- Front half of the rim of a 2 kg floor robot. It meets furniture at 0.3 m/s and moves two sensing paddles.
- Datum: body axis, nose toward −x, z from the floor.
- The rear shell starts at x 13, and its outline continues here: radius 145 at z 13.5, leaning in 1.5°, crest at z 77.5, then down to radius 131 at z 73, with fine ribs every 2°.
- The body's inner wall has radius 136 about x 3; its deck is at z 70.
- Travel: 4 mm back, and 2.5 mm sideways at the ends. Body stops face forward at x −7.2, out to y ±139.8, z 17 to 24.5.
- A separate strip closes the underside at z 15.8 and guides the movement.
- Paddles press inside at y ±53, z 37 to 41, with about 1 N each.
- Infrared sensors need views of 65 × 13 mm at z 48.5, at the nose and 65° to each side.
- 100,000 a year.

A blow carries 0.5 × 2 × 0.3² = 0.09 J. Over the 4 mm the paddles take only 2 × 1 × 0.004 = 0.008 J of it; the other 0.082 J arrives at the stops, and the half ring's own flex must take it. Even if that gives by only 2 mm, the force peaks at 2 × 0.082 / 0.002 = 82 N. Should one stop boss bear it all, 2.4 mm from the skin, its root of 2.4 × 8.2 mm bends at 82 × 2.4 / (8.2 × 2.4² / 6) = 25 MPa, where ABS yields at about 40 MPa. A 2 mm ABS skin, stiffened by its rolled-over crest, suits that and moulds in one piece.

- It ends at x 3.5, which leaves 9.5 mm to the rear shell for travel and swing.
- Six bosses of 4.4 mm take the strip's screws. The rearmost pair also meet the body's stops after 4 mm, so no extra stops are needed.
- The inner lip is cut to z 70.4 and passes just above the deck.
- The side windows' walls run along the tool's axes instead of radially, so straight slides can form them. Their outer edges are chamfered 1.1 mm.
- One slide forms the open back, with a finger over each boss. The lip is relieved above the bosses to let those fingers out, and small stubs fill the crest's hollow there.

CAD program (CadQuery, mm):

```python
"""Bumper."""

import math
import cadquery as cq

WALL = 2
DRAFT = 0.6
COVE = 1
SIDES = (-1, 1)  # left, right
BODY_R = 145
SIDE_DRAFT = 1.5
SHOULDER_Z = 67
CREST_R, CREST_Z = 139.5, 77.5
GUTTER_R, GUTTER_Z = 131, 73
FLUTE_PITCH = 2  # degrees between the fine ribs of the rim
DECK_Z = 70
SMALL = (2.2, 1.75, 2.5, 5)
STRIP_Z = 13.5
BUMPER_Z = 15.8
BUMPER_END_X = 3.5
COLUMN_R, COLUMN_D = 140.8, 4.4
COLUMN_TOP, STUB_Z = 24, GUTTER_Z - 1.4  # the top of a screw boss, and the underside of the stub over it
LIP_Z = DECK_Z + 0.4
COLUMN_ANGLES = [180 + s * a for a in (17, 48, 84.5) for s in SIDES]
WINDOW_ANGLES = (180, 245, 115)
WINDOW_Z, WINDOW_L, WINDOW_H = 48.5, 65, 13


def tan(degrees):
    return math.tan(math.radians(degrees))


def polar(r, degrees, x=0, y=0):
    return (x + r * math.cos(math.radians(degrees)), y + r * math.sin(math.radians(degrees)))


def level(z, x=0):
    return cq.Workplane("XY", origin=(x, 0, z))


def holes(d, centres, z0, z1, lean=DRAFT):
    """Round pegs from z0 to z1; their walls lean in by the draft."""
    return level(z0).pushPoints(centres).circle(d / 2).extrude(z1 - z0, taper=lean)


def side_r(z):
    return BODY_R - (z - STRIP_Z) * tan(SIDE_DRAFT)


COLUMNS = [polar(COLUMN_R, a) for a in COLUMN_ANGLES]


def rim():
    """Side wall, shoulder, crest and gutter, filled to the axis."""
    return (
        cq.Workplane("XZ")
        .moveTo(0, BUMPER_Z)
        .lineTo(side_r(BUMPER_Z), BUMPER_Z)
        .lineTo(side_r(SHOULDER_Z), SHOULDER_Z)
        .tangentArcPoint((CREST_R + 1, CREST_Z), relative=False)
        .lineTo(CREST_R, CREST_Z)
        .lineTo(GUTTER_R, GUTTER_Z)
        .lineTo(GUTTER_R - 0.2, DECK_Z)
        .lineTo(0, DECK_Z)
        .close()
        .revolve(360, (0, 0), (0, 1))
    )


def rim_room():
    """The room behind the side wall, shoulder, crest and gutter."""
    z0 = BUMPER_Z - 1
    outline = (
        cq.Workplane("XY")
        .moveTo(0, z0)
        .lineTo(side_r(z0) - WALL, z0)
        .lineTo(side_r(SHOULDER_Z) - WALL, SHOULDER_Z)
        .tangentArcPoint((CREST_R, CREST_Z - 2.3), relative=False)
        .lineTo(GUTTER_R + 1.8, GUTTER_Z - 1.4)
        .lineTo(GUTTER_R + 1.6, DECK_Z - WALL)
        .lineTo(0, DECK_Z - WALL)
        .close()
        .val()
    )
    upper = cq.selectors.BoxSelector((GUTTER_R, DECK_Z, -1), (CREST_R + 1, CREST_Z, 1))
    section = cq.Sketch().face(outline).vertices(upper).fillet(COVE)
    return cq.Workplane("XZ").placeSketch(section).revolve(360, (0, 0), (0, 1))


def flutes(first, last):
    """The fine grooves between the ribs of the gutter."""
    slope = math.degrees(math.atan2(CREST_Z - GUTTER_Z, CREST_R - GUTTER_R))
    groove = (
        cq.Workplane("YZ", origin=(0.6, 0, 0))
        .polyline([(0, -0.45), (2.2, 0.3), (-2.2, 0.3)])
        .close()
        .extrude(9 - 0.6)
        .rotate((0, 0, 0), (0, 1, 0), -slope)
        .translate((GUTTER_R, 0, GUTTER_Z))
    )
    return cq.Compound.makeCompound(
        [groove.rotate((0, 0, 0), (0, 0, 1), a).val() for a in range(first, last + 1, FLUTE_PITCH)]
    )


def window_cut(angle, start, end, lean):
    """A window's opening in the bumper."""
    axis = 90 * round(angle / 90)  # its walls run along the nearest axis, as the mould's slide does
    sweep = math.degrees(math.asin(WINDOW_L / 2 / side_r(WINDOW_Z)))
    r = WINDOW_H / 2
    a, b = [polar(side_r(WINDOW_Z), angle - axis + s * sweep)[1] - s * r for s in SIDES]
    outward = cq.Plane(
        origin=(*polar(start, axis), WINDOW_Z),
        xDir=(*polar(1, axis + 90), 0),
        normal=(*polar(1, axis), 0),
    )
    return (
        cq.Workplane(outward)
        .moveTo(b, r)
        .lineTo(a, r)
        .threePointArc((a - r, 0), (a, -r))
        .lineTo(b, -r)
        .threePointArc((b + r, 0), (b, r))
        .close()
        .extrude(end - start, taper=lean)
    )


def on_skin(edge):
    points = [edge.positionAt(t) for t in (0, 0.5, 1)]
    return all(abs(math.hypot(v.x, v.y) - side_r(v.z)) < 0.01 and abs(v.z - WINDOW_Z) < 8 for v in points)


body = rim().cut(rim_room()).cut(level(DECK_Z - 3).circle(GUTTER_R + 3).extrude(LIP_Z - DECK_Z + 3))

# the drafted ends of the bumper
end_plane = cq.Plane(origin=(BUMPER_END_X, 0, BUMPER_Z), xDir=(0, 1, 0), normal=(1, 0, tan(DRAFT)))
body = body.cut(cq.Workplane(end_plane).rect(400, 400).extrude(200))

windows = cq.Compound.makeCompound([window_cut(angle, BODY_R + 1, 100, DRAFT).val() for angle in WINDOW_ANGLES])
body = body.cut(windows)
body = body.edges().filter(on_skin).chamfer(1.1)

# screw bosses, each tied to the wall by a short web
boss_h = COLUMN_TOP - BUMPER_Z
web_end = BODY_R - 1.5
web = level(BUMPER_Z, (COLUMN_R + web_end) / 2).rect(web_end - COLUMN_R, 2.4).extrude(boss_h, taper=-DRAFT)
boss = level(BUMPER_Z, COLUMN_R).circle(COLUMN_D / 2).extrude(boss_h, taper=-DRAFT).union(web)
for angle in COLUMN_ANGLES:
    body = body.union(boss.rotate((0, 0, 0), (0, 0, 1), angle))
body = body.cut(holes(SMALL[1], COLUMNS, BUMPER_Z, COLUMN_TOP - 1.4))
body = body.cut(holes(SMALL[0] + 0.1, COLUMNS, BUMPER_Z, BUMPER_Z + 0.4, 40))

# over each boss a stub fills the hollow of the crest, and the lip is relieved, so that a slide clears both
crest = (
    cq.Workplane("XZ")
    .polyline([(130, DECK_Z), (142.3, DECK_Z), (CREST_R + 0.5, CREST_Z - 1), (130, STUB_Z - 0.4)])
    .close()
    .revolve(360, (0, 0), (0, 1))
)
body = body.union(holes(COLUMN_D + 0.2, COLUMNS, STUB_Z, CREST_Z, -DRAFT).intersect(crest))
boss_ways = (
    level(DECK_Z)
    .pushPoints([(x - 4, y) for x, y in COLUMNS])
    .box(60, COLUMN_D + 1, STUB_Z - DECK_Z, centered=(False, True, False))
    .intersect(level(DECK_Z).circle(GUTTER_R + 3).extrude(STUB_Z - DECK_Z))
)
body = body.cut(boss_ways)
body = body.cut(flutes(90, 270))

result = body
```
